A washing head weighing about 0.1 kg hangs on a steel plate by two of these, and users lift it off every day without tools. With two per machine we need 3,000 a year.

Datum: the head's side face, on the stud's axis.

- Inward: a 3.0 mm hole in PPSU plastic, 6 mm deep.
- Outward: a 4 mm thick plate lies against the face. Its slot is 4.3 mm wide, round at the bottom and open at the top, where it flares to 9 mm.
- A cover passes 8 mm out from the face.

The head is lowered by eye, so the stud should help it find the plate and then keep it close. A sideways knock of 30 N on the head's front end puts up to 37 N along the nearer stud, in or out. Expect buffer and ethanol.

Small, round and needed by the thousand, the stud is turned from bar. Stainless 303 cuts freely and stands buffer that is rinsed off daily.

The shank is 3.05 mm, a 0.05 mm press in the 3.0 mm hole, and 5.5 mm long. Its smooth end leads it in straight; a 2 mm knurled band at the mouth grips the plastic against the 37 N pull. The model shows the shank smooth, so the turner's drawing must call for the knurl.

The 4 mm journal has 0.3 mm of play in the slot. It is 4.25 mm long for the 4 mm plate, because such sheet can run 0.15 mm over. With a journal of 4.05 mm the cone would already be 4.31 mm across 4.15 mm out, and the head would stick in the slot. As it is, the head slides off freely, with 0.1 to 0.4 mm of play along the stud.

Beyond it a cone widens to 10 mm. When the head comes down a little too far from the plate, the cone draws it in as the stud sinks into the slot. The whole stands 6.6 mm out, inside the 8 mm to the cover.

The model, in OpenSCAD:

```openscad
// Head stud.

$fn = 96;

STUD_D = 4;
STUD_IN = 5.5;
STUD_HEAD = 10;
LEAD_IN = 2;  // from the plate's outer face to the wide end of the cone
STUD_PRESS = 0.05;  // on the diameter; the knurl is not drawn
RACK_T = 4;  // thickness of the plate
STUD_PROFILE = [
    [1.1, -STUD_IN],
    [1.5 + STUD_PRESS / 2, 0.8 - STUD_IN],
    [1.5 + STUD_PRESS / 2, 0],
    [STUD_D / 2, 0],
    [STUD_D / 2, RACK_T + 0.25],  // clears a plate that runs 0.15 over
    [STUD_HEAD / 2, RACK_T + LEAD_IN],
    [STUD_HEAD / 2, RACK_T + LEAD_IN + 0.6]
];
points = concat(
    [[0, -STUD_IN]],
    STUD_PROFILE,
    [[0, STUD_PROFILE[len(STUD_PROFILE) - 1][1]]]
);

module head_stud() {
    rotate_extrude()
        polygon(points);
}

head_stud();
```
